The carrying plate of a warehouse lifting vehicle stands on a steel drum. This part is the drum's head, to which the plate is screwed.

- Drum: S355, 360 mm outside, 4 mm wall, upright; this part sits on its upper end and becomes one with it.
- Carrying plate: flat, lies on top; eight M8 countersunk screws on a 430 mm circle, the first 22.5 degrees off the long axis. Their nuts, 13 mm across flats, are tightened from below, outside the drum.
- Load: 5.9 kN downward and a tipping moment of 1470 N m, when the load lies 250 mm off the middle at rest.
- A camera looks up through the middle; keep 200 mm clear.
- Hands reach the edges when racks are serviced.
- One per vehicle, 400 vehicles a year.

Since it has to join a welded drum, it is a laser-cut ring of S355, 8 mm thick.

The 456 mm outside puts 13 mm of plate beyond the screws' centres. The 340 mm bore is 12 mm less than the drum's inside, so a 6 mm ledge stands within the drum; the ring overlaps the wall on both sides and can be welded from either. The camera keeps more than its 200 mm.

Weight and tipping add up to about 5.3 + 14.8 = 20.1 N per mm of drum wall. If the plate bears at the screw circle, 35 mm outside the drum, the ring bends with 20.1 x 35 / (8² / 6) = 66 MPa.

The eight holes are 9 mm, to let the screws find the plate's countersinks. Between nut and drum some 27 mm is left for a spanner. All long edges are broken by 0.5 mm, for hands and for the paint.

The model, in FreeCAD:

```python
"""Upper flange."""

import math
import FreeCAD as App
import Part
from FreeCAD import Vector

HEAD_D = 456
HEAD_T = 8
STAND_BORE = 340
STAND_PCD, STAND_PHASE = 430, 22.5
METRIC = {3: (0.5, 3.4, 5.5, 2.5), 4: (0.7, 4.5, 7, 3), 5: (0.8, 5.5, 8.5, 4), 6: (1, 6.6, 10, 5), 8: (1.25, 9, 13, 6), 10: (1.5, 11, 16, 8)}
EDGE = 0.5  # lead-in chamfer, and the break of a cut edge that a hand meets


def polar(r, angle):
    return r * math.cos(math.radians(angle)), r * math.sin(math.radians(angle))


def ring(pcd, count, phase=0, about=(0, 0)):
    return [(about[0] + x, about[1] + y) for x, y in (polar(pcd / 2, phase + 360 * k / count) for k in range(count))]


STAND_BOLTS = ring(STAND_PCD, 8, STAND_PHASE)
HEAD_HOLES = [Part.makeCylinder(METRIC[8][1] / 2, HEAD_T, Vector(x, y, 0)) for x, y in STAND_BOLTS]


def annulus(outside, bore, t):
    return Part.makeCylinder(outside / 2, t).cut(Part.makeCylinder(bore / 2, t))


flange = annulus(HEAD_D, STAND_BORE, HEAD_T)
flange = flange.makeChamfer(EDGE, [e for e in flange.Edges if isinstance(e.Curve, Part.Circle)])
flange = flange.cut(HEAD_HOLES)

result = flange
Part.show(result)
```
